Background: a small hoist bridge runs under a crane's girder on wheels. Should a wheel or axle fail, its truck has to stay on the rail. This part does the catching. Coordinates: y across the rail from its centre, z up from the rail's underside.

- Rail: flange to y = 41.3, 12 thick; stem face at y = 6.
- Truck: a level plate with its top at z = -8, and an upright plate whose near face is at y = 113. Both are steel and can be welded to.
- Clear the running face by 8 to 12, and the rail's edge by 8 or more.
- Load: 11.2 kN, all on one part.
- Free height: up to z = 160.
- Quantity: 80 a year.

A flat jaw cut from plate reaches round the rail's edge, with no bends or machining. I use S355, 15 thick, laser cut.

It stands on the level plate and against the upright one, so two edges can be welded. The post is 61 wide, from y = 52 to 113, which leaves 10.7 beside the rail. The arm reaches in to y = 14, 8 from the stem, and covers 27.3 of the flange. Its underside is at z = 22, 10 above the running face.

The arm is 48 deep at its root. With the load in the middle of the overlap, 11,200 x 24.3 / 5,760 = 47 MPa. The post would see about 78 MPa even without help from the upright plate. The inner corner has an 8 radius, since the load opens it, and the arm's top slopes down toward the tip, where little depth is needed.

The model, in CadQuery:

```python
"""Drop lug. Stands on the truck's level plate, against the upright one.

Drawn flat: x is the brief's y, across the rail from its centre, and y is the brief's z, up from the rail's underside.
"""

import cadquery as cq

AUX_GAP = 20
RAIL_T = 12
LUG_T = 15
NECK_IN = 113
NECK_T = 12
CATCH_TIP = 14
CATCH_THROAT = 52
CATCH_Z = (RAIL_T + 10, 70)


def catch(back):
    """The corners of a drop lug's jaw, from its back over the rail's flange to its throat."""
    under, top = CATCH_Z
    return [(back, top, 10), (40, top, 10), (CATCH_TIP, under + 22, 5), (CATCH_TIP, under, 3), (CATCH_THROAT, under, 8)]


foot = NECK_T - AUX_GAP
jaw = catch(NECK_IN)
result = (
    cq.Workplane("XY")
    .polyline([(NECK_IN, foot), *(c[:2] for c in jaw), (CATCH_THROAT, foot)])
    .close()
    .extrude(LUG_T)
)
for x, y, radius in jaw:
    result = result.edges(cq.selectors.NearestToPointSelector((x, y, LUG_T / 2))).fillet(radius)
```
